The rear leg of a 60 kg cargo drone is held in two blocks bolted to the front of a 6 mm plywood bulkhead. Something must stiffen the bulkhead beside the blocks and lead the leg's moment forward to a spar.

Datum: front face of the bulkhead, at the body's parting plane; distances run forward and up.

- The two aluminium blocks, 50 mm wide, 20 mm high and 26 mm deep from front to rear, are centred at heights −25 and 75. One piece stands on each side of them, 0.3 mm clear.
- The spar is a 25.4 mm tube across the body, its axis 154 forward and 5 up.
- A fuel tank with its straps begins 168 forward.
- A hard landing brings 80 N m, shared by two pieces.
- The spar is already in place, so the piece goes in from above.
- Low mass; damp and some fuel vapour.
- 60 a year.

Two pieces turn 80 N m into a force on the spar 154 mm away: 520 N, or 260 N each. A flat web in line with that force does it with little material.

It is 4 mm plywood, laser-cut and sealed, and bonds to the plywood bulkhead with the same epoxy as the spar. The rear edge is 132 mm high and overlaps both blocks. From there the web tapers toward the spar, as the moment does.

The front end has a round notch that sits over the top of the tube, so the web can be lowered onto a spar that is already fitted. It ends 163 mm forward, clear of the tank straps.

A 60 mm hole lightens the middle and leaves 15 mm of wood above and below. The moment there is 27 N m, which puts about 6 MPa in those strips.

The glued rear edge alone would be too weak. Each piece would bring 40 N m to a joint 4 mm wide and 132 mm high, which would pull on the bulkhead's face with up to 3.4 MPa, and plywood parts between its plies at about 2 MPa. Each web is therefore also bonded to the sides of both blocks, with thickened epoxy in the 0.3 mm gap, on sanded, unsealed wood and abraded aluminium. The blocks are 100 mm apart, so 40 N m brings 400 N to each of these joints. Over the 430 mm² or so between a block's rounded corners that is 0.9 MPa in shear, against about 2 MPa at which plywood shears between its plies, and the moment no longer has to pass through the bulkhead's face.

The model, in CadQuery:

```python
"""Keel web. Stiffens the firewall (the bulkhead) beside the rear leg's blocks, and leads the leg's moment on to the rear spar.

Drawn from the side: x runs aft, with the bulkhead's front face at x = 430, and y runs up from the parting plane.
The face toward the blocks stays unsealed beside them, where it is bonded to their sides.
"""

import cadquery as cq

PLY = 4
PLY_THICK = 6
FIREWALL_Y = 433
REAR_SPAR_Y = 276
REAR_SPAR_Z = 5
REAR_SPAR_SEAT = 25.5
LEG_BLOCKS_Z = (-25, 75)

face, toe = FIREWALL_Y - PLY_THICK / 2, REAR_SPAR_Y - 9
low, high = LEG_BLOCKS_Z[0] - 16, LEG_BLOCKS_Z[1] + 16
outline = [(face, low), (face, high), (toe, REAR_SPAR_Z + 28), (toe, REAR_SPAR_Z), (toe + 34, REAR_SPAR_Z)]

seat = cq.Workplane("XY").center(REAR_SPAR_Y, REAR_SPAR_Z).circle(REAR_SPAR_SEAT / 2).extrude(PLY, both=True)
hole = cq.Workplane("XY").center(face - 50, (low + high) / 2).circle(60 / 2).extrude(PLY, both=True)

result = cq.Workplane("XY").polyline(outline).close().extrude(PLY / 2, both=True).cut(seat).cut(hole)
```
